- Carries the operator's controls on the front of a mobile robot: from left to right a charge display, a power button, a key switch and a reset button.
- Datum: centre of the plate.
- The three switches are standard 22 mm panel devices, with heads and ring nuts up to 30 mm across.
- The display's face is 24.6 x 9.6 mm, with M3 threads 21 mm to each side of its centre.
- The plate lies on a plastic cover with a 216 x 36 mm opening. M3 fixing holes in the cover are 228 mm apart across and 32 mm apart in height.
- The recess around it is 265 mm wide.
- Used daily with gloved fingers; wiped clean. 100 a year.

This is a flat plate with holes, so I laser it from 2 mm aluminium 5052 and powder coat it white. It does not rust where cleaning wears the coating, and it is thin enough for every device's clamping range.

The size is 244 x 48 mm. That puts the centre of each fixing screw 8 mm from the edges, and lets the plate rest on the cover all round: 14 mm at the ends and 6 mm along the long sides. The push of a finger goes into that rim, and the 2 mm sheet only has to span the 36 mm opening.

The four devices stand 54 mm apart. Between 30 mm heads that leaves 24 mm, room for a gloved finger to press one without its neighbour.

The switches get 22.3 mm holes. The display shows through a 25 x 10 mm window, 0.2 mm clear on each side. The switch holes are plain and round, so the ring nuts alone stop the key switch from turning; they must be tight.

The model, in build123d:

```python
"""Control plate."""

from build123d import *

PANEL_SIZE = (244, 48)
PANEL_T = 2
PANEL_SCREWS = (228, 32)
PANEL_PITCH = 54
DEVICE_HOLE = 22.3
CLEAR = {3: 3.4, 4: 4.5, 5: 5.5, 6: 6.6, 8: 9, 10: 11}
SIDES = (1, -1)


def grid(dx, dy, at=(0, 0)):
    """The four corners of a hole pattern."""
    return [(at[0] + i * dx / 2, at[1] + j * dy / 2) for j in (-1, 1) for i in (-1, 1)]


def pins(points, d, depth, plane=Plane.XY):
    """Round bars from the plane, along its normal if depth is positive: holes when subtracted."""
    return [Solid.make_cylinder(d / 2, abs(depth), Plane(plane.from_local_coords((x, y, min(depth, 0))), plane.x_dir, plane.z_dir)) for x, y in points]


DEVICE_X = [(k - 1.5) * PANEL_PITCH for k in range(4)]
DISPLAY_WINDOW, DISPLAY_SCREWS = (25, 10), [(DEVICE_X[0] + s * 21, 0) for s in SIDES]

with BuildPart() as plate:
    with BuildSketch():
        RectangleRounded(*PANEL_SIZE, 3)
        with Locations((DEVICE_X[0], 0)):
            RectangleRounded(*DISPLAY_WINDOW, 1, mode=Mode.SUBTRACT)
    extrude(amount=PANEL_T)
    add(pins([(x, 0) for x in DEVICE_X[1:]], DEVICE_HOLE, PANEL_T), mode=Mode.SUBTRACT)  # IEC 60947-5-1 holes
    add(pins(grid(*PANEL_SCREWS) + DISPLAY_SCREWS, CLEAR[3], PANEL_T), mode=Mode.SUBTRACT)

result = plate.part
```
